A hand-pushed survey cart carries its rear wheel beside a slotted beam. This part joins beam, wheel fork and push handle. 30 a year, outdoors.

Datum: x across from the beam's middle, y along it from the axle line, heights from the beam's underside.
- Beam: 30 wide, with an 8.2 mm slot along x = 0. M6 slot nuts at y = ±22. The part must line itself up with the slot at y = ±38, using 8 mm dowels.
- Two fork cheeks, 12 thick, centred at x = 22 and 89. Their tops have M4 threads at y = ±15 and ±39, and 4 mm dowels at y = ±27, standing 6 mm proud.
- Handle base: 40 x 84 foot centred at x = 38, level with the beam's underside. Four M6 screws from above at x = 28 and 48, y = ±33.
- Tyre top: 27 mm below the beam.
- Loads: 180 N up at x = 55.5; 150 N m from the handle about the x direction.

Three neighbours have to be square to each other, so one flat plate takes them all. It is milled from 6061. Laser cutting couldn't make the blind, reamed dowel holes.

The plate is 110 x 94 x 10 mm. Ten millimetres leaves a 3 mm floor under the 7 mm deep dowel holes, lets the handle's M6 screws grip nine millimetres of thread, and stays 17 mm clear of the tyre.

The inner row of cheek screws lies under the handle base, so their heads are countersunk. For each cheek, one dowel enters a round hole and the other a slot 6 mm long and 4.02 mm wide. The slot lets the dowels' spacing vary while the cheek stays in line.

Under 180 N, the row at x = 22 sees 180 x 33.5 = 6.0 N m. Taking every countersink and dowel hole as full depth leaves 48 mm of width, and 7.5 MPa. The handle's base starts only 3 mm from the beam, but a short way doesn't lessen its moment, which twists the plate. On the same 48 mm, with no help from the base, 150 N m makes 150 000 / (0.29 x 48 x 10²) = 108 MPa of shear. 6061-T6 yields in shear at about 160 MPa, so the plate holds.

The part in build123d (millimetres):

```python
"""Rear fork plate. z runs up from the plate's underside, so the beam's underside lies at z = 10."""

from collections import namedtuple
from build123d import *

UP = (0, 0, 1)
DOWN = (0, 0, -1)
LOW = (Align.CENTER, Align.CENTER, Align.MIN)
PITCH = {2.5: 0.45, 3: 0.5, 4: 0.7, 5: 0.8, 6: 1, 8: 1.25, 10: 1.5, 16: 1.5}  # M16 is the fine thread
CORE = {2.5: 2.05, 3: 2.5, 4: 3.3, 5: 4.2, 6: 5, 8: 6.8, 10: 8.5, 16: 14.5}
CLEAR = {2.5: 2.9, 3: 3.4, 4: 4.5, 5: 5.5, 6: 6.6, 8: 9}
SINK = {3: 6.8, 4: 9}  # ISO 10642 heads
DOWEL_FIT, DOWEL_SLACK = 0.02, 2  # the second dowel of a pair enters a slot, so much wider and longer than itself
BEAM_W = 30
TRACK_X = 55.5
FORK_L = 94
FORK_GAP = 55
PLATE_T = 10
REAR_CHEEK_T = 12
CHEEK_SCREWS = (-39, -15, 15, 39)
CHEEK_DOWELS, CHEEK_DOWEL_D, CHEEK_DOWEL_L = (-27, 27), 4, 12  # line the cheeks up; hole and slot in the plates are blind
CHEEK_DOWEL_DEPTH = CHEEK_DOWEL_L / 2 + 1
BEAM_SCREWS, BEAM_DOWELS, BEAM_DOWEL_D, BEAM_DOWEL_DEPTH = (-22, 22), (-38, 38), 8, 7  # the dowels stand in blind holes and key into the beam's slot
HANDLE_X = 38
BASE_SCREWS = [(x, y) for x in (-10, 10) for y in (-33, 33)]
Bore = namedtuple("Bore", "at along d depth tap tap_depth sink ream", defaults=(0, 0, 0, False))


def plain(d, depth, places, along=DOWN, sink=0, ream=False):
    return [Bore(at, along, d, depth, sink=sink, ream=ream) for at in places]


def tapped(m, depth, places, along=DOWN, blind=False):
    return [Bore(at, along, CORE[m], depth + 3 * PITCH[m] * blind, m, depth) for at in places]


def drill(holes):
    """Cuts a table of holes into the part that is being built."""
    for hole in holes:
        with Locations(facing(hole.at, hole.along)):
            Cylinder(hole.d / 2, hole.depth, align=LOW, mode=Mode.SUBTRACT)
            if hole.tap:
                Cylinder(hole.tap / 2, hole.tap_depth, align=LOW, mode=Mode.SUBTRACT)
            if hole.sink:
                Cone(hole.sink / 2, hole.d / 2, (hole.sink - hole.d) / 2, align=LOW, mode=Mode.SUBTRACT)


def slab(xs, ys, zs, mode=Mode.ADD):
    with Locations((sum(xs) / 2, sum(ys) / 2, sum(zs) / 2)):
        Box(abs(xs[1] - xs[0]), abs(ys[1] - ys[0]), abs(zs[1] - zs[0]), mode=mode)


def both(size):
    return -size / 2, size / 2


def facing(at, way=UP):
    return Location(Plane(tuple(at), z_dir=way))


def dowel_slot(d, at):
    """Close across the line of two dowels, and free along it (y), so that their distance may scatter."""
    with BuildSketch(Plane(at)) as slot:
        SlotOverall(d + DOWEL_SLACK, d + DOWEL_FIT, rotation=90)
    return slot.sketch


def cheek_screws(t):
    return [(TRACK_X + x, y, PLATE_T) for x in both(FORK_GAP + t) for y in CHEEK_SCREWS]


def plate_dowels(t):
    return plain(CHEEK_DOWEL_D, CHEEK_DOWEL_DEPTH, [(TRACK_X + x, CHEEK_DOWELS[0], 0) for x in both(FORK_GAP + t)], UP, ream=True)


def plate_slots(t):
    return [(TRACK_X + x, CHEEK_DOWELS[1], 0) for x in both(FORK_GAP + t)]


PLATE_BEAM_HOLES = plain(CLEAR[6], PLATE_T, [(0, y, PLATE_T) for y in BEAM_SCREWS]) + plain(BEAM_DOWEL_D, BEAM_DOWEL_DEPTH, [(0, y, PLATE_T) for y in BEAM_DOWELS], ream=True)
REAR_PLATE_HOLES = PLATE_BEAM_HOLES + plain(CLEAR[4], PLATE_T, cheek_screws(REAR_CHEEK_T), sink=SINK[4]) + tapped(6, PLATE_T, [(HANDLE_X + x, y, PLATE_T) for x, y in BASE_SCREWS])

with BuildPart() as plate:
    slab((-BEAM_W / 2, TRACK_X + FORK_GAP / 2 + REAR_CHEEK_T), both(FORK_L), (0, PLATE_T))
    drill(REAR_PLATE_HOLES + plate_dowels(REAR_CHEEK_T))
    for at in plate_slots(REAR_CHEEK_T):
        extrude(dowel_slot(CHEEK_DOWEL_D, at), amount=CHEEK_DOWEL_DEPTH, mode=Mode.SUBTRACT)

result = plate.part
```
